- Guards four motor leads where they pass a metal wall, closes the opening to dust and takes a tug on the cable.
- Datum: the wall's outer face, in the middle of the notch, at the notch's open side.
- Notch: 11 mm wide and 8.5 mm high. The wall is 3.3 mm thick at the open side and 3.6 mm at the notch's end, where its inner face meets the floor in a 1 mm radius.
- The motor's stator closes the open side after assembly.
- Leads: four, 1.6 mm across, side by side at 1.8 mm pitch, 5.2 mm from the open side.
- Room inside: the windings' insulator begins 4.7 mm from the datum face. Outside is free.
- Some machine oil, and warmth from the motor.
- 3,000 a year.

Oil and warmth call for NBR, pressed in a shut mould, with a slide whose four pins form the leads' holes.

The neck fills the notch, 11 x 8.5 mm. A lip on each side of the wall keeps it from being pulled through. Both lips are 0.8 mm thick and 14 mm wide, so they overlap the notch by 1.5 mm at each side. The inner one ends 4 mm from the wall's outer face when free, and at most 4.5 mm once the wall has spread the lips, just short of the insulator. It is only 7.5 mm high, which clears the radius at the wall's foot. The outer lip is 10 mm high and also covers the notch's end.

Each lead has its own round hole, 1.3 mm across, at 1.8 mm pitch. The leads are 1.6 mm thick, so the rubber squeezes them by 0.3 mm and closes round each one. One flat slot for all four, 7.2 mm wide and 1.3 mm high, would neither keep dust out nor take a tug. Between the round leads it would stay open, 0.2 mm wide at the narrowest and 1.3 mm high. The squeeze would be only 4% of the 7.2 mm of rubber above and below the slot. At about 4 MPa for NBR that gives 0.17 MPa, or 6 N on each face of 7 x 4.8 mm, so with a friction of 0.5 the leads would slip at about 6 N.

The lips stand 3.2 mm apart, on a wall of 3.3 to 3.6 mm, so they press on it and close the joint round the neck. At 3.75 mm apart they would hang loose.

The holes press at about 0.5 MPa on 97 mm² of lead, which holds about 24 N in all while they are dry, but only about 10 N once oil brings the friction down to 0.2; a harder tug still slips the leads. So the cable also needs a clamp on the machine, close to the motor and with some slack behind it, to take the tug before it reaches the grommet. It is asked of the machine's designer, to fit the 7.5 mm sleeve round the leads; without it the grommet takes only a light tug.

The model, in OpenSCAD, without the machine's clamp:

```openscad
/* Grommet. The origin is on the motor's axis, in the stator's face: 28.3 mm inward of the brief's datum.
-x points out through the wall, and z to the notch's end. A lip lies on each side of the wall; the stator shuts it in. */

$fn = 96;
eps = 0.01;

FRAME = 57;
REAR_CAP = 11;
STACK_SIZE = 56.6;
CAP_WALL = 2.5;
CAP_ROOM = 25;  // from the motor's axis to the wall's inner face, at the open side
CAST_RADIUS = 1;
GROMMET = [14, 10];
GROMMET_NECK = 11;
GROMMET_LIP = 0.8;
NECK_HEIGHT = REAR_CAP - CAP_WALL;
LIP_NIP = 0.1;  // the lips stand this much closer than the wall is thick at the open side, so they press on it
WIRE_PITCH = 1.8;
WIRE_Z = 5.2;
WIRE_GRIP = 1.3;  // diameter of the grommet's four holes, which squeeze the leads

outer = -STACK_SIZE / 2;
inner = -CAP_ROOM - LIP_NIP;

// A block from x = 0 outward, centred on y, standing on z = 0
module to_minus_x(size) {
    translate([-size[0], -size[1] / 2, 0])
        cube(size);
}

difference() {
    union() {
        translate([inner, 0, 0]) {
            // neck, sunk into the outer lip
            to_minus_x([inner - outer + eps, GROMMET_NECK, NECK_HEIGHT]);
            // inner lip
            translate([0, -GROMMET[0] / 2, 0])
                cube([GROMMET_LIP, GROMMET[0], NECK_HEIGHT - CAST_RADIUS]);
        }
        // outer lip
        translate([outer, 0, 0])
            to_minus_x([GROMMET_LIP, GROMMET[0], GROMMET[1]]);
    }
    // holes for the leads
    for (i = [0:3])
        translate([0, (i - 1.5) * WIRE_PITCH, WIRE_Z])
            rotate([0, -90, 0])
                cylinder(d = WIRE_GRIP, h = FRAME);
}
```
